A 40 x 40 mm aluminium post telescopes in an upright extruded sleeve, 45 x 78 mm outside with 4 mm corners and a central bore 40.8 mm square. The sleeve's end shows open cells, and has M5 threads, 14 mm deep, at 14.5 mm by 31.5 mm from its centre, in two opposite corners. This part finishes the sleeve's upper end. At the bottom of the post's travel a 40 mm wide aluminium beam, fixed across the post's top, comes to rest on it with up to 600 N. The beam lies across the sleeve's 45 mm width, with a slot 8.2 mm wide along its underside; at two of a robot's four sleeves it also has a 20 mm cable hole, 17.5 mm from the post's middle. The height is changed a few times a year, by hand. 800 a year, indoors.

The cap hides the sleeve's cells and is the lower stop for the beam. Metal would mark the beam and scratch the sliding post, so I choose acetal, laser cut from 5 mm sheet.

Outline and bore repeat the sleeve's: 45 x 78 mm, with 40.8 mm for the post. The post is guided by the sleeve and never has to find a tighter hole. Beside the bore only 2.1 mm of wall is left under the beam. Less the beam's slot and rounded edges, about 95 mm² bear, and only 75 mm² where the beam's cable hole lies over one wall. There 600 N gives some 8 MPa, which acetal stands easily.

Two M5 screws in opposite corners are enough, as the load only presses the cap down. Their holes are drilled and countersunk to 11.2 mm, so the heads lie flush, and 2 mm of full thickness remains under the cone.

The model, in build123d:

```python
"""Sleeve cap."""

from functools import cache
from build123d import *

PROFILE = 40
POST_PLAY = 0.4
CAP_SINK = 11.2
SLEEVE = (45, 78)
SLEEVE_CAP = 5
SLEEVE_PORTS = (29, 63)
CLEAR = {3: 3.4, 4: 4.5, 5: 5.5, 6: 6.6, 8: 9, 10: 11, 12: 12.5}


def grid(size, at=(0, 0)):
    """The two or four corners of a hole pattern."""
    return sorted({(at[0] + sx * size[0] / 2, at[1] + sy * size[1] / 2) for sx in (-1, 1) for sy in (-1, 1)})


SLEEVE_CAP_SCREWS = [grid(SLEEVE_PORTS)[0], grid(SLEEVE_PORTS)[-1]]


@cache
def make_sleeve_cap():
    with BuildPart() as cap:
        with BuildSketch():
            RectangleRounded(*SLEEVE, 4)
            RectangleRounded(PROFILE + 2 * POST_PLAY, PROFILE + 2 * POST_PLAY, 3, mode=Mode.SUBTRACT)
        extrude(amount=SLEEVE_CAP)
        with Locations(Plane.XY.offset(SLEEVE_CAP)), Locations(*SLEEVE_CAP_SCREWS):
            CounterSinkHole(CLEAR[5] / 2, CAP_SINK / 2, counter_sink_angle=90)
    return cap.part


result = make_sleeve_cap()
```
